In a robot's wrist, a belt pulley has to turn a mitre gear on the same axis at up to 3,800 rpm; we need 300 of these shafts a year. All places are measured from the point where the two gear axes cross. The gear has an 8 mm bore, reaches from 9.5 to 23 mm, and is held by an M3 set screw at 19 mm. A mating gear's shaft comes in at right angles and ends 9.5 mm from the crossing. A 1 mm shim follows, then two 688 bearings (8 × 16 × 5) whose outer faces lie at 24 and 46 mm, with a spacer between their inner rings. The pulley, bore 8 mm, fills 46 to 62 mm and has two set screws, a quarter turn apart, at 50 mm. The motor peaks at 1 N·m, and the belt pulls with about 100 N at 57.5 mm.

Every neighbour has an 8 mm bore, so the shaft is a plain turned pin without shoulders, from 9.5 to 62 mm. The stack of gear, shim, bearings, spacer and pulley sets the distances.

Three zones differ by hundredths. Between 24 and 46 mm the seat is ground to 8.006 mm, a light press fit for the inner rings. Both ends are 7.97 mm, so the bearings pass over them freely and the gear and pulley slide on.

Each end has a flat 0.6 mm deep and 7 mm long, centred under a set screw. That screw can't slip round, and its burr stays below the bore. The pulley's second screw bears on the round.

The flats are the weakest places. Taken as a round of 6.8 mm, the pulley's sees 100 N × 11 mm / 31 mm³ = 36 MPa in bending, and 16 MPa in torsion. 42CrMo4 carries that easily.

The model, in build123d:

```python
"""Cross shaft. On the J5 axis, from the cones' apex outward: mitre gear, two bearings, pulley."""

import math
from collections import namedtuple
from build123d import *

EDGE = 0.4
SLIP = 0.03
SEATED = 0.006
MITRE_BACK = 23
MITRE_BORE = 8
Pulley = namedtuple("Pulley", "name pitch teeth width bore nose hub hub_l rim screw screw_l")
PULLEY_8 = Pulley("Pulley AT3 36T", 3, 36, 7, 8, 10.4, 18, 6, 1, 3, 5)
FLAT = 0.6  # depth of a shaft's flat
Cup = namedtuple("Cup", "name od flange pcd screw screws pilot length boss out_pcd out_screw out_screws seat web dowel out_ring")  # out_ring: the O-ring round the output's bore
J5_UNIT = Cup("J5 reducer", 63, 5, 56.5, 3, 8, 50, 16.5, 36, 27, 4, 6, 41, 6, 3, (14, 1))
Bearing = namedtuple("Bearing", "name bore od width")
B688 = Bearing("688", 8, 16, 5)
Spring = namedtuple("Spring", "strip waves")  # the wave spring that preloads a journal's bearing
Journal = namedtuple("Journal", "bearing spring flange thick pcd screw screws bore cable_way")  # the harness leaves between two screws, at this angle
J5_JOURNAL = Journal(Bearing("6806", 30, 42, 7), Spring(0.4, 4), 60, 5, 52, 3, 4, 14, 0)
SHIM = 1
GEAR_BEARINGS = (MITRE_BACK + SHIM, J5_UNIT.seat + J5_JOURNAL.thick)  # the outer faces of a mitre gear's two bearings, from the cones' apex


def ahead(x, y=0, z=0):
    return Location(Plane((x, y, z), x_dir=(0, 0, 1), z_dir=(1, 0, 0)))


def outline(circles, inset=0.0):
    """The face inside a band that is wrapped anticlockwise round circles (x, y, r)."""
    circles, runs = [(x, y, r - inset) for x, y, r in circles], []
    for (x0, y0, r0), (x1, y1, r1) in zip(circles, circles[1:] + circles[:1]):
        runs.append(math.atan2(y1 - y0, x1 - x0) - math.acos((r0 - r1) / math.hypot(x1 - x0, y1 - y0)))
    point = lambda c, a: Vector(c[0] + c[2] * math.cos(a), c[1] + c[2] * math.sin(a))
    edges = []
    for k, c in enumerate(circles):
        a, b = runs[k - 1], runs[k]
        turn = (b - a) % math.tau if c[2] > 0 else -((a - b) % math.tau)
        edges.append(Edge.make_three_point_arc(point(c, a), point(c, a + turn / 2), point(c, b)))
        edges.append(Edge.make_line(point(c, b), point(circles[(k + 1) % len(circles)], b)))
    return Face(Wire(edges))


def oblong(x0, x1, y0, y1, r):
    """The corner circles of a rounded rectangle."""
    return [(x0 + r, y0 + r, r), (x1 - r, y0 + r, r), (x1 - r, y1 - r, r), (x0 + r, y1 - r, r)]


def take(*solids):
    add(list(solids), mode=Mode.SUBTRACT)


Feature = namedtuple("Feature", "kind places d depth region")
FEATURES = []


def noted(kind, places, d=0, depth=0, region=None):
    FEATURES.append(Feature(kind, places if isinstance(places, list) else [places], d, depth, region))
    return FEATURES[-1].places


def pocket(place, region, stock):
    """A milled floor: what stands up to stock above it, within the region, is removed."""
    take(*(p * Solid.extrude(region, (0, 0, stock)) for p in noted("pocket", place, depth=stock, region=region)))


def stepped(start, steps, way, edge):
    """The points (r, z) along steps (diameter, where it ends), with the outer edges chamfered unless a step is marked sharp."""
    points = []
    for k, (d, end, *sharp) in enumerate(steps):
        begin = steps[k - 1][1] if k else start
        before = way * (d - steps[k - 1][0]) / 2 if k else edge
        after = way * (d - steps[k + 1][0]) / 2 if k + 1 < len(steps) else edge
        a, b = (0 if sharp or not d or v <= 0 else v if v < edge + 0.5 else edge for v in (before, after))  # a small step is all chamfer
        points += [(d / 2 - way * a, begin), (d / 2, begin + max(a, edge))] if a else [(d / 2, begin)]
        points += [(d / 2, end - max(b, edge)), (d / 2 - way * b, end)] if b else [(d / 2, end)]
    return [p for k, p in enumerate(points) if not k or math.dist(p, points[k - 1]) > 1e-6]


def revolved(outer, inner):
    """A body of revolution about Z, from the points (r, z) of its outer and inner profile."""
    noted("turn", Pos(), region=(outer, inner))
    revolve(Plane.XZ * Face(Wire.make_polygon(outer + inner[::-1])), Axis.Z)


def turned(start, outside, inside=(), edge=EDGE):
    """The same from its outer and inner steps."""
    revolved(stepped(start, outside, 1, edge), stepped(start, inside or [(0, outside[-1][1])], -1, edge))


def teeth_from(p):
    return 1 + p.hub_l + p.rim


def pulley_length(p):
    return teeth_from(p) + p.width + p.rim


def flat(d, z0, z1):
    """The flat on a shaft that a set screw or a D-shaped bore bears on."""
    pocket(ahead(d / 2 - FLAT, 0, (z0 + z1) / 2), outline(oblong((z0 - z1) / 2, (z1 - z0) / 2, -d / 2 - 4, d / 2 + 4, 3.2)), FLAT + 0.2)


MITRE_FRONT = 9.5  # from the cones' apex to the gear's small face
MITRE_SCREW_AT = 19

low, top = GEAR_BEARINGS
with BuildPart() as shaft:
    turned(MITRE_FRONT, [(MITRE_BORE - SLIP, low), (B688.bore + SEATED, top), (PULLEY_8.bore - SLIP, top + pulley_length(PULLEY_8))])
    flat(MITRE_BORE, MITRE_SCREW_AT - 3.5, MITRE_SCREW_AT + 3.5)
    flat(PULLEY_8.bore, top + 0.5, top + 7.5)

result = shaft.part
```
